Design the black outer cushion for the long handle of a pair of pliers. The palm bears on it with up to 250 N, often wet, and it mustn't creep or twist.

It goes over a red TPE coat that starts 86 mm from the pivot, measured along the shank; the first 7 mm of red must stay visible. The red coat measures 11.2 × 9.2 mm, the steel inside it 9 × 7 mm. Its inner side bulges by another 1.7 mm at 93 mm, fading to nothing at 122.5 mm.

From 123.5 mm the centre line bends 55° toward the inner side (radius 32 mm), runs 20 mm, bends back 11° (radius 60), runs 18 mm, bends inward again by 23° (radius 65) and runs 22.5 mm to a round end.

The red coat has 2.5 mm holes down to the steel on both faces, 2.8 mm either side of the centre line, at 50, 105 and 160 mm from its start. They must be closed. Yearly need: 20,000.

Creep is the risk with a soft sleeve, so this one is moulded in place in black TPE, which bonds to the red TPE under it. The melt also runs into the twelve holes and sets as plugs that reach the steel. They close the holes and key the cushion against sliding and twisting.

The wall is 1 mm and follows the red coat, bulge included, so the handle grows to 13.2 × 11.2 mm. Toward the front it thins only to 0.9 mm and ends there in a square step at 93 mm, which leaves the 7 mm red collar. A feathered edge would look smoother, but the melt wouldn't fill it. The far end is closed and round, so the palm meets no edge.

The model, in CadQuery:

```python
"""Palm grip. The origin is the pivot; the shank's centre line starts at y = 3.8 and is turned 5.5 degrees from x."""

import math
import cadquery as cq

DRAFT = 5
SHANK_Y, SHANK_ANGLE = 3.8, 5.5
SHANK_W, SHANK_T, INNER_R, OUTER_R = 9, 7, 2, 3
SIDE = SHANK_W / 2
COLLAR, FIRST_BEND = 86, 123.5
BENDS = ((32, -55, 20), (60, 11, 18), (65, -23, 22.5))  # radius, turn, straight
INNER_WALL, OUTER_WALL, OUTER_LIP = 1.1, 1, 0.9  # they end in steps, since a feather edge wouldn't fill
COLLAR_L = 7  # of inner coat that the outer one leaves bare
SWELL = [0.8, 1.7, 1.6, 1.2, 0.7, 0]  # the bulge on the inner side, from the collar to the bend
PROPS, PROP_D, PROP_Y = (0.3, 0.63, 0.96), 2.5, 2.8  # the moulds' pins, which centre the handle by its four edges: shares of its length
SHANK = cq.Location((0, SHANK_Y, 0), (0, 0, 1), SHANK_ANGLE)


def polar(radius, angle):
    return cq.Vector(radius * math.cos(math.radians(angle)), radius * math.sin(math.radians(angle)), 0)


def section(workplane, inner, outer, thick, inner_r, outer_r, upper_only=False):
    """A rounded bar's section, from y = -inner to outer, drafted both ways from the parting."""
    h = thick / 2
    draft = math.radians(DRAFT)
    lean = h * math.tan(draft)
    # from each corner to where its rounding starts
    inner_cut, outer_cut = (radius * math.tan(math.radians(90 - DRAFT) / 2) for radius in (inner_r, outer_r))
    inner_top, outer_top = lean - inner + inner_cut, outer - lean - outer_cut
    inner_side = (lean - inner - inner_cut * math.sin(draft), h - inner_cut * math.cos(draft))
    outer_side = (outer - lean + outer_cut * math.sin(draft), h - outer_cut * math.cos(draft))
    profile = (
        workplane.moveTo(outer, 0)
        .lineTo(*outer_side)
        .tangentArcPoint((outer_top, h), relative=False)
        .lineTo(inner_top, h)
        .tangentArcPoint(inner_side, relative=False)
        .lineTo(-inner, 0)
    )
    if not upper_only:
        profile = (
            profile.lineTo(inner_side[0], -inner_side[1])
            .tangentArcPoint((inner_top, -h), relative=False)
            .lineTo(outer_top, -h)
            .tangentArcPoint((outer_side[0], -outer_side[1]), relative=False)
        )
    return profile.close()


def centre_line(start):
    """From a station on the shank through the handle's bends."""
    path = cq.Workplane("XY").moveTo(start, 0).lineTo(FIRST_BEND, 0)
    point, heading = cq.Vector(FIRST_BEND, 0, 0), 0
    for radius, turn, straight in BENDS:
        inward = heading + math.copysign(90, turn)
        centre = point + polar(radius, inward)
        middle = centre - polar(radius, inward + turn / 2)
        bend_end = centre - polar(radius, inward + turn)
        heading += turn
        point = bend_end + polar(straight, heading)
        path = path.threePointArc((middle.x, middle.y), (bend_end.x, bend_end.y)).lineTo(point.x, point.y)
    return path.wire().val()


def bar(start, *sizes):
    """A bar of one section that follows the handle's bends and ends round."""
    path = centre_line(start)
    tangent = path.tangentAt(1)
    end_plane = cq.Plane(path.positionAt(1), cq.Vector(0, 0, 1).cross(tangent), tangent)
    round_end = section(cq.Workplane(end_plane), *sizes, upper_only=True).revolve(180, (0, 0, 0), (1, 0, 0))
    return (
        section(cq.Workplane("YZ", origin=(start, 0, 0)), *sizes)
        .sweep(path, transition="transformed")
        .union(round_end)
    )


def arm(rows):
    """A bar that blends through the rows along the shank, follows the handle's bends and ends round."""
    sections = [section(cq.Workplane("YZ", origin=(x, 0, 0)), *sizes).val() for x, *sizes in rows]
    return cq.Workplane(obj=cq.Solid.makeLoft(sections)).union(bar(*rows[-1]))


def coated(outer):
    """The handle's shape after the inner coat, or after the outer one, which thins toward its edge."""
    edge, end = COLLAR + COLLAR_L, FIRST_BEND - 1
    stations = [COLLAR, *(edge + (end - edge) * k / (len(SWELL) - 2) for k in range(len(SWELL) - 1))]
    rows = []
    for x, swell in list(zip(stations, SWELL))[int(outer):]:
        wall = INNER_WALL
        if outer:
            wall += OUTER_LIP + (OUTER_WALL - OUTER_LIP) * (x - edge) / (end - edge)
        rows.append((x, SIDE + wall + swell, SIDE + wall, SHANK_T + 2 * wall, INNER_R + wall - swell / 2, OUTER_R + wall))
    return arm(rows)


def props():
    """Where the moulds' pins stand. They leave holes in the inner coat, which the outer one fills and is keyed by"""
    path = centre_line(COLLAR)
    points = []
    for share in PROPS:
        point, across = path.positionAt(share), cq.Vector(0, 0, 1).cross(path.tangentAt(share))
        for side in (1, -1):
            pin = point + across * (side * PROP_Y)
            points.append((pin.x, pin.y))
    return cq.Workplane("XY").pushPoints(points).circle(PROP_D / 2).extrude(30, both=True)


inner_coat = coated(False).cut(props())
handle = bar(COLLAR, SIDE, SIDE, SHANK_T, INNER_R, OUTER_R)
grip = coated(True).cut(inner_coat).cut(handle)

result = cq.Workplane(obj=grip.val().moved(SHANK))
```
